A gardener shortens a sprinkler's throw with a screwdriver from above, and this part turns that into less water below. From the underside of a fixed plastic nut with 7 mm of M4 × 0.7 thread (datum), a filter floor with a Ø7 mm hole lies 3.6 mm below, in a cup Ø10.4 mm wide; three turns should take the part from fully open to closed on that floor. A knob with the same thread rides on it between 7.2 and 9.7 mm above the datum, and 0.7 mm higher at its other end. Above that thread the knob's bore is Ø4.1 mm, then Ø4.4 mm, and its top is 20.8 mm above the datum. The plastic threads grip with about 0.26 N m in all, the factory drives the part in from below, and it lives in wet grit; 500,000 a year.

Stainless 304 stands the wet, and at this volume the screw is cold headed and thread-rolled, then tumbled and passivated.

The head is a flat disc, Ø8 by 1.5 mm. It covers the Ø7 mm hole by 0.5 mm all round and leaves 35 mm² for water in the cup. Its thickness follows from the travel: 3.6 mm less three turns of 0.7 mm. Its top face meets the nut and is the stop at fully open.

The shank is 20 mm long, so its tip lies 0.8 mm below the knob's top, out of harm's way but within reach. The thread runs nearly the whole length; with the knob at its upper end and the flow closed, it is used up to 12.5 mm from the head.

There are two drives. A 2 mm hexagon socket in the head is for the factory, and a slot 0.8 mm wide and 1.2 mm deep in the tip is for the gardener. The tip is tapered to find the plastic threads.

CAD program (OpenSCAD, mm):

```openscad
// Throttle screw. Origin on top of the valve head. The factory drives it by the socket in the head, the user by the slot in the tip.

$fn = 96;

// M4 thread, drawn plain, and its pitch
SCREW_D = 4;
LEAD = 0.7;

SCREW_L = 20;
SCREW_POINT = 0.5;
HEAD_R = 4;
HEAD_T = 1.5;
HEAD_EDGE = 0.3;
SLOT_W = 0.8;
SLOT_H = 1.2;
KEY_AF = 2;
KEY_H = 2;
SHANK_R = (SCREW_D - 0.65 * LEAD) / 2;

eps = 0.01;

module screw() {
    rotate_extrude()
        polygon([
            [0, -HEAD_T],
            [HEAD_R - HEAD_EDGE, -HEAD_T],
            [HEAD_R, HEAD_EDGE - HEAD_T],
            [HEAD_R, 0],
            [SHANK_R, 0],
            [SHANK_R, LEAD],
            [SCREW_D / 2, LEAD],
            [SCREW_D / 2, SCREW_L - 2 * SCREW_POINT],
            [SCREW_D / 2 - SCREW_POINT, SCREW_L],
            [0, SCREW_L]
        ]);
}

module slot() {
    translate([0, 0, SCREW_L])
        cube([2 * SCREW_D, SLOT_W, 2 * SLOT_H], center = true);
}

module socket() {
    translate([0, 0, -HEAD_T - eps])
        cylinder(d = KEY_AF / cos(30), h = KEY_H + eps, $fn = 6);
}

difference() {
    screw();
    slot();
    socket();
}
```
